Datum for this one is the hinge axis: x forward, y left, z up, mm, camera level.

A depth camera of about 90 g has to nod on two friction hinges at the front of a robot car. The hinges' moving leaves have their rear faces at x 0.28, tapped M2 at z 0, y ±4.8 and ±9.2. The hinges' fixed bodies start at y ±13. The camera's underside is at z 5.2, with two M3 threads at x −11, y ±22.5; the camera is 90 wide and reaches back to x −22.

A fixed panel 1.5 thick, leaning back 20°, stands below. Its back face lies in line with the axis and its top edge is 3.5 below it. Use it to end the upward tilt just past 15°. Students tilt it by hand many times a day, against 0.2 N·m. Quantity: 2,000 a year.

The hinges offer an upright face and the camera a level one close above it, so this is an angle with one bend. I choose 304 stainless, 1.52 mm thick. Its flange can knock against the panel's top edge at full upward tilt, and bare passivated steel has no coating to wear off there.

The flange lies behind the hinge leaves and is 24.6 mm wide, which leaves 0.7 mm to each fixed hinge body. It runs down to z −5. Just past 15° up, its front face meets the top rear edge of the panel, which backs up the hinges' own stops at no extra cost.

The shelf widens to 57 mm behind the bend to reach both camera screws and ends 7 mm behind them, still under the camera. Its holes are 3.4 mm. The four 2.2 mm hinge holes come within about 1 mm of the bend and would be pulled oval, so they are drilled after bending.

The part in build123d (millimetres):

```python
"""Camera bracket."""

from math import copysign
from build123d import *

SKIN = 1.52
CLEAR = {2: 2.2, 2.5: 2.8, 3: 3.4, 4: 4.3}  # clearance holes
HINGE_Y = (13, 28)
PADDLE_SCREW_Y = (4.8, 9.2)
PADDLE_X = (0.28, 2.28)
CAMERA_UP = 5.2
CAMERA_SCREW = (-11, 22.5)
DOWN = (0, 0, -1)
ASTERN = (-1, 0, 0)
SIDES = (1, -1)


def level(z):
    return Plane.XY.offset(z)


def across(x):
    return Plane.YZ.offset(x)


def seat(at, way):
    """Where a screw's head bears, and the way that it looks."""
    return Location(Plane(origin=at, z_dir=way))


PADDLE_HOLES = [seat((PADDLE_X[0] - SKIN, s * y, 0), ASTERN) for s in SIDES for y in PADDLE_SCREW_Y]
CAMERA_HOLES = [seat((CAMERA_SCREW[0], s * CAMERA_SCREW[1], CAMERA_UP - SKIN), DOWN) for s in SIDES]


def panel(plane, t, points, windows=(), radius=1):
    """One flat of a sheet piece, about its middle plane. Corners (u, v) are rounded by radius; (u, v, r) has its own."""
    with BuildSketch(plane.offset(-t / 2)) as flat:
        with BuildLine():
            FilletPolyline(*[p[:2] for p in points], radius=[p[2] if len(p) > 2 else radius for p in points], close=True)
        make_face()
        for window in windows:
            with BuildLine():
                FilletPolyline(*[p[:2] for p in window], radius=[p[2] if len(p) > 2 else 0.5 for p in window], close=True)
            make_face(mode=Mode.SUBTRACT)
    extrude(flat.sketch, t, dir=plane.z_dir)


class Bend:
    """The bend between two flats, given by their middle planes: from abreast of a to abreast of b, hollow toward inside."""

    def __init__(self, first, second, t, a, b, inside):
        n1, n2 = (p.z_dir * copysign(1, (Vector(inside) - p.origin).dot(p.z_dir)) for p in (first, second))
        line = Plane(first.origin + n1 * 1.5 * t, z_dir=n1).intersect(Plane(second.origin + n2 * 1.5 * t, z_dir=n2))
        way = n1.cross(n2).normalized()
        self.ends = [line.position + way * (Vector(p) - line.position).dot(way) for p in (a, b)]
        self.section = Face(Wire.make_polygon([self.ends[k] - n1 * r for k, r in ((0, t), (1, t), (1, 2 * t), (0, 2 * t))]))
        self.axis, self.angle, self.t = Axis(self.ends[0], way), n1.get_angle(n2), t

    def on(self, plane):
        """Its two ends in a flat's outline."""
        return [(p.X, p.Y, 0) for p in map(plane.to_local_coords, self.ends)]

    def let_in(self, plane, edge, ends=(True, True)):
        """Its ends with a relief beside each, out to the flat's edge, which runs at v = edge"""
        (u0, v, _), (u1, _, _) = self.on(plane)
        w, root, r = copysign(self.t, u1 - u0), v - copysign(1.5, edge - v), 0.4 * self.t
        before = [(u0 - w, edge, 0.5), (u0 - w, root, r), (u0, root, r)] if ends[0] else []
        after = [(u1, root, r), (u1 + w, root, r), (u1 + w, edge, 0.5)] if ends[1] else []
        return [*before, (u0, v, 0), (u1, v, 0), *after]


def form(*bends):
    for bend in bends:
        revolve(bend.section, bend.axis, bend.angle)


def pierce(seats, d, reach=5):
    with Locations(*seats):
        Hole(d / 2, reach)


t, half, (x, y) = SKIN, HINGE_Y[0] - 0.7, CAMERA_SCREW
shelf, flange = level(CAMERA_UP - t / 2), across(PADDLE_X[0] - t / 2)
bend = Bend(shelf, flange, t, (0, 0, 0), (0, -half, 0), (x, 0, 0))
(a, b), (c, d) = bend.on(shelf), bend.on(flange)
with BuildPart() as bracket:
    panel(shelf, t, [a, b, (b[0] - 2, b[1]), (b[0] - 2, -y - 6, 3), (x - 7, -y - 6, 3), (x - 7, 0, 0)])
    panel(flange, t, [c, d, (d[0], -5), (0, -5, 0)])  # stops on the fixed panel when the camera looks up
    form(bend)
    mirror(about=Plane.XZ)
    pierce(CAMERA_HOLES, CLEAR[3], 2)
    pierce(PADDLE_HOLES, CLEAR[2], 2)

result = bracket.part
```
